This part hangs the camera gimbal from its damped plate. The datum is the point where the roll and pitch axes cross; y runs to the tail, z up.

At the top, the plate has a pocket 25.2 wide, open to the front, with its roof at z = 72.5 and its back wall at y = 15.1. M3 screws come down through the roof at x = ±9.2, y = 10, and reach 5.8 below it. At the bottom, the roll motor's bracket has a seat facing forward at y = 43.5, 9.1 wide, with M3 screws coming forward at z = 20 and 27, reaching 5.3 into your part.

The camera sweeps a radius of 31 about the pitch axis, and when rolled it reaches, for y up to 12, 43 above the crossing within 6 of the middle and 51 within 12.5. The roll arm turns under your part too: from y = 33 to 40 it sweeps a radius of 15.2 about the roll axis. About 230 g hangs here, centred near y = 17; a hard landing makes that 17 N. Any springiness shows in the picture. 2,000 a year.

Stiffness matters more than strength here, so I use one solid piece of 6061-T6, milled and anodised. No joint lies between plate and bracket.

The head is a block 25 x 12 x 8 mm that fills the plate's pocket, so the pocket, not the two screws, stops it from turning. A stem 11.5 mm wide drops from it, and a link 9 mm wide then slopes back at 38 degrees to the bracket. The slope keeps the link above the rolled camera, and its foot begins at y = 33, 2 mm clear of the camera's sweep. The foot ends at z = 16.5, 1.3 mm above the roll arm's.

The link is 9.5 mm thick. With 17 N acting some 26 mm ahead of the bracket's seat, bending gives 17 x 26 / (9 x 9.5² / 6) = 3 MPa. Even if that moment ran along all 36 mm of the link, it would bend by 17 x 26 x 36 / (69,000 x 9 x 9.5³ / 12) = 0.0004 rad, about 0.02 mm at the camera, so it hardly moves. The foot fits the 9.1 mm seat with 0.05 each side, and its two threads are 6.5 mm deep.

The model, in CadQuery:

```python
"""Gimbal hanger."""

import math
import cadquery as cq

MOUNT_Z = -46.5
MOUNT_T = 3.6
DAMPER_GAP = 10.3
TRAY_Z = MOUNT_Z - 2 * MOUNT_T - DAMPER_GAP  # the plate's underside; heights here and in CROSS count from the drone's arm roots, and HANGER_Z from the crossing
CROSS = (0, -33, -128.5)
ROLL_FACE = 50
HANGER_Y, HANGER_HEAD, HANGER_STEM, HANGER_STEP = (3, 15), (25, 8), (11.5, 11), 3.5  # front and back; widths and heights; the step under the stem
LINK_W, LINK_T, LINK_SLOPE, LINK_FOOT = 9, 9.5, 38, (33, 16.5)
BRACKET_T = 8
BRACKET_SEAT = 1.5
HANGER_Z, HANGER_BACK = TRAY_Z - CROSS[2], ROLL_FACE - BRACKET_T + BRACKET_SEAT
HANGER_TOP_SCREWS = [(9.2, 10), (-9.2, 10)]
HANGER_BACK_SCREWS = (20, 27)
HANGER_THREAD = 6.5


def block(width, y0, y1, z0, z1):
    """A pad centred on x = 0."""
    return cq.Workplane("XY", origin=(0, y0, z0)).box(width, y1 - y0, z1 - z0, centered=(True, False, False))


(front, back), (foot_y, foot_z), stem_z = HANGER_Y, LINK_FOOT, HANGER_Z - HANGER_STEM[1]
over = lambda y: stem_z - (y - back) * math.tan(math.radians(LINK_SLOPE))
under = lambda y: over(y) - LINK_T / math.cos(math.radians(LINK_SLOPE))

side = [
    (front + HANGER_STEP, HANGER_Z),
    (front + HANGER_STEP, under(front + HANGER_STEP)),
    (foot_y, under(foot_y)),
    (foot_y, foot_z),
    (HANGER_BACK, foot_z),
    (HANGER_BACK, over(HANGER_BACK)),
    (back, stem_z),
    (back, HANGER_Z),
]
link = (
    cq.Workplane("YZ")
    .polyline(side)
    .close()
    .extrude(LINK_W / 2, both=True)
    .edges("|X")
    .filter(lambda e: e.Center().y < foot_y + 1 and e.Center().z < stem_z + 1)
    .fillet(3.2)
)

top_screws = (
    cq.Workplane("XY", origin=(0, 0, HANGER_Z))
    .pushPoints(HANGER_TOP_SCREWS)
    .circle(3 / 2)
    .extrude(HANGER_HEAD[1])
)
back_screws = (
    cq.Workplane("XZ", origin=(0, HANGER_BACK, 0))
    .pushPoints([(0, z) for z in HANGER_BACK_SCREWS])
    .circle(3 / 2)
    .extrude(HANGER_THREAD)
)

hanger = (
    link
    .union(block(HANGER_STEM[0], front, back, stem_z, HANGER_Z))
    .union(block(HANGER_HEAD[0], front, back, HANGER_Z, HANGER_Z + HANGER_HEAD[1]))
    .cut(top_screws)
    .cut(back_screws)
)

result = hanger
```
